The left side member (seen from in front) of a lift table's base sits on the vehicle's frame, holds the lift arm's fixed pivot and ties it to the beam that takes the lifting screw's pull.

Heights are from the frame's top face, lengths from the pivot axis (rearward positive), widths outward from the member's inner face:
- Pivot pin 25 mm, 38 mm up, also held in a second wall inboard.
- Frame ledge: 51 mm wide, from −67 to 967 mm.
- M10 frame screws 31 mm out, at 50, 320, 580 and 850 mm.
- Beam, from 8 to 68 mm up, meets the inner face from 458 to 578 mm.
- Front bar from −55 to −47 mm.
- Roller track, from 6 to 71 mm up, on the inner face from 690 to 945 mm.
- End plate held by two M6 screws at 961 mm, 21 and 55 mm up.
- Pull at the pivot: 8.5 kN forward.
- 60 a year.

Everything here meets either a flat ledge or an upright face, so a standard 75 × 50 × 6 mm angle does the job with sawing and drilling only. S235 welds well to beam, bar and track.

The 50 mm leg fits the ledge. The 75 mm leg backs the full height of the track and the beam. The length of 1,022 mm runs from the front bar's face to just past the end plate's screws.

Between pivot and beam the angle is in tension. At the pivot hole 564 mm² of section remain: 8,500 / 564 = 15 MPa on average. The pin presses on 25 × 6 mm with 57 MPa.

Screw holes are 11 mm for M10 and 6.6 mm for M6. The 25 mm pivot hole is reamed in line after the base is welded, since the pin passes through a second wall.

CAD program (build123d, mm):

```python
"""Left angle. x points outward from the inner face, z up from the frame's top face; the pivot is at y = 450, and the rear lies towards -y."""

from build123d import *

UP = (0, 0, 1)
RIGHT = (1, 0, 0)
LEFT = (-1, 0, 0)
REAR = (0, 1, 0)
HANGING = (Align.CENTER, Align.CENTER, Align.MAX)
CLEAR = {3: 3.4, 4: 4.5, 5: 5.5, 6: 6.6, 8: 9, 10: 11}
TABLE_Z = 726
FACING_T = 4
TABLE_T = 5
PLATE_TOP = TABLE_Z - FACING_T
PLATE_UNDER = PLATE_TOP - TABLE_T
RIB_H = 30
GIRDER_TOP = 430
LOW_RISE = 187
FIXED_Y = -450
PIN_D = 25
ROLLER_D = 52
TRACK_T = 6
UPPER_Z = PLATE_UNDER - RIB_H - TRACK_T - ROLLER_D / 2
PIVOT_Z = UPPER_Z - LOW_RISE
OUTER_ARM_X = 290
FORK_GAP = 48
BASE_X, BASE_H, BASE_FOOT, BASE_T, BASE_Y0, BASE_Y1 = OUTER_ARM_X + FORK_GAP / 2, 75, 50, 6, -505, 517
BASE_BOLT_X, BASE_BOLT_YS = 345, (-400, -130, 130, 400)
TAIL_T, TAIL_HOLES = 12, (-17, 17)
TAIL_Y = BASE_Y1 - TAIL_T


def at(x, y, z, way=UP, spin=0):
    """A place whose z axis points the given way."""
    return Location(Plane((x, y, z), REAR if way in (RIGHT, LEFT) else RIGHT, way)) * Rot(0, 0, spin)


def outline(points, plane=Plane.XY, r=0):
    """A polygon with corners of radius r; a point's third number is a radius of its own."""
    with BuildSketch(plane) as s:
        Polygon(*[p[:2] for p in points], align=None)
        for p in points:
            if radius := p[2] if len(p) > 2 else r:
                fillet(s.vertices().sort_by_distance((*p[:2], 0))[0], radius)
    return s.sketch


def drill(d, depth, places):
    with Locations(*places):
        Cylinder(d / 2, depth, align=HANGING, mode=Mode.SUBTRACT)


def angle_section(w, h, wall, plane):
    return outline([(0, 0), (w, 0), (w, wall), (wall, wall), (wall, h), (0, h)], plane)


def base_angle():
    """The right-hand angle, with its heel on the y axis."""
    extrude(angle_section(BASE_FOOT, BASE_H, BASE_T, Plane.XZ.offset(-BASE_Y1)), BASE_Y1 - BASE_Y0)
    level = PIVOT_Z - GIRDER_TOP
    drill(PIN_D, BASE_T, [at(BASE_T, FIXED_Y, level, RIGHT)])
    drill(CLEAR[6], BASE_T, [at(BASE_T, TAIL_Y + TAIL_T / 2, level + z, RIGHT) for z in TAIL_HOLES])
    drill(CLEAR[10], BASE_T, [at(BASE_BOLT_X - BASE_X, y, BASE_T) for y in BASE_BOLT_YS])


with BuildPart() as p:
    base_angle()
    mirror(about=Plane.XZ, mode=Mode.REPLACE)

result = p.part
```
